Rigid centre of a 150 mm drive wheel for a rental vehicle. Positions run along the axle from the wheel's mid-plane, positive toward the gearbox.

- Tyre: polyurethane, Ø150 outside and 58 wide, moulded onto this part. It must not creep round or peel.
- Axle flange: Ø60, face at −17. It has a Ø29.97 pilot reaching to −29.5, six M6 threads evenly spaced on Ø45 and two 6 mm dowels on the same circle, opposite each other and each midway between two threads, standing 6 mm proud.
- Gearbox: a Ø70 boss reaches into the wheel as far as −2. The main housing face is at 33.
- Load: 3,000 N, 500 N sideways at the floor, 69 N·m.
- The wheel is changed from outside with hand tools, and any wheel must fit any axle.
- Damp, dusty floors; 400 a year.

The gearbox boss needs room inside the wheel, so the core is a dish: a 12 mm web on the outer side and a rim that reaches back over the boss with a Ø123 bore. This also keeps the wheel light. C45 is turned, with the dish, hub seat and bore done in one chucking. The rim's outside is then finished on a mandrel in that bore, against the seat, so that the rim runs true.

The Ø30 bore centres the wheel. Its dowel holes are 6.1 mm, so the dowels only set the angle and don't fight the pilot, and any core fits any axle. Friction carries the torque: six M6 at 8 kN and a coefficient of 0.1 hold 108 N·m, against 69. Their heads sit in counterbores 7.5 mm deep, out of the way of knocks, with 5.5 mm of web under them.

The rim is Ø134, with a raised land in the middle, Ø136 and 40 wide. The land is knurled to keep the tyre from creeping round. The knurl alone doesn't stop it peeling: polyurethane takes no lasting hold on bare steel, and the 8 mm of rim on each side of the land is smooth. So the whole outside of the rim, land included, is grit-blasted and coated with a bonding agent for polyurethane before the tyre is moulded. The Ø30 bore and the hub seat are masked from the grit, which would spoil their fit. Paint protects the exposed faces, and is kept off the rim's outside, where it would part the tyre from the steel.

The model, in build123d:

```python
"""Wheel core."""

from math import cos, radians, sin
from build123d import *

LEAD = 0.5  # lead-in chamfer
CLOCK_PLAY = 0.1  # in the hole for a dowel that only clocks a piece: its pilot centres it, and its screws carry the torque
CLEAR = {4: 4.5, 5: 5.5, 6: 6.6}
COUNTERBORE = {4: 8, 5: 9.5, 6: 11}
WHEEL_W = 58
CORE_D = 134
GRIP_D, GRIP_W = 136, 40  # a raised, knurled land keys the tread to the core
HUB_D, HUB_FACE, HUB_BORE = 70, -30, 30
RIM_BORE, HUB_SEAT = 123, -17  # dished from behind
HUB_PCD = 45
HUB_SCREW_SEAT = -22.5
HUB_DOWEL = 6


def polar(r, angle):
    return r * cos(radians(angle)), r * sin(radians(angle))


def circle_of(pcd, count, start=0):
    return [polar(pcd / 2, start + 360 * k / count) for k in range(count)]


HUB_SCREWS, HUB_DOWELS = circle_of(HUB_PCD, 6), circle_of(HUB_PCD, 2, 90)


def chamfered(path):
    """A turned contour (diameter, z[, chamfer]) as points (radius, z). Its ends count as meeting a face."""
    points, out = [Vector(p[0] / 2, p[1]) for p in path], []
    for k, (p, given) in enumerate(zip(points, path)):
        size = given[2] if len(given) > 2 else 0
        ways = [(points[j] - p).normalized() if 0 <= j < len(points) else Vector(1 if size < 0 else -1, 0) for j in (k - 1, k + 1)]
        out += [p + way * abs(size) for way in ways] if size else [p]
    return [(p.X, p.Y) for p in out]


def section(outside, inside=()):
    """Half the section of a turned piece; both contours rise along z. A bore's mouth takes a negative chamfer."""
    outer = chamfered(outside)
    inner = chamfered(inside) if inside else []
    if not inner or inner[0][1] > outer[0][1] + 1e-6:
        inner.insert(0, (0, outer[0][1]))
    if inner[-1][1] < outer[-1][1] - 1e-6:
        inner.append((0, outer[-1][1]))
    return Plane.XZ * Face(Wire.make_polygon(outer + inner[::-1]))


def places(face, points):
    """Places on a plane."""
    return [face.location * Pos(*p) for p in points]


def level(z, up=1):
    """A plane at height z whose x is the piece's, looking up or down; its y is the piece's looking up, and reversed looking down."""
    return Plane((0, 0, z), (1, 0, 0), (0, 0, up))


# The rim's whole outside is grit-blasted and coated with a bonding agent for polyurethane before the tread is moulded
CORE_RIM = [(CORE_D, -WHEEL_W / 2), (CORE_D, -GRIP_W / 2 - 1), (GRIP_D, -GRIP_W / 2), (GRIP_D, GRIP_W / 2), (CORE_D, GRIP_W / 2 + 1), (CORE_D, WHEEL_W / 2)]
CORE_TURNED = (
    [(HUB_D + 2, HUB_FACE, 1), (HUB_D + 2, -WHEEL_W / 2), *CORE_RIM],
    [(HUB_BORE, HUB_FACE, -LEAD), (HUB_BORE, HUB_SEAT, LEAD), (RIM_BORE, HUB_SEAT, 3), (RIM_BORE, WHEEL_W / 2, -1)],
)

with BuildPart() as core:
    revolve(section(*CORE_TURNED))
    with Locations(places(level(HUB_FACE, -1), HUB_SCREWS)):
        CounterBoreHole(CLEAR[6] / 2, COUNTERBORE[6] / 2, HUB_SCREW_SEAT - HUB_FACE)
        CounterSinkHole(COUNTERBORE[6] / 2, COUNTERBORE[6] / 2 + LEAD, 2 * LEAD, 90)
    with Locations(places(level(HUB_FACE, -1), HUB_DOWELS)):
        CounterSinkHole((HUB_DOWEL + CLOCK_PLAY) / 2, HUB_DOWEL / 2 + LEAD, counter_sink_angle=90)

result = core.part
```
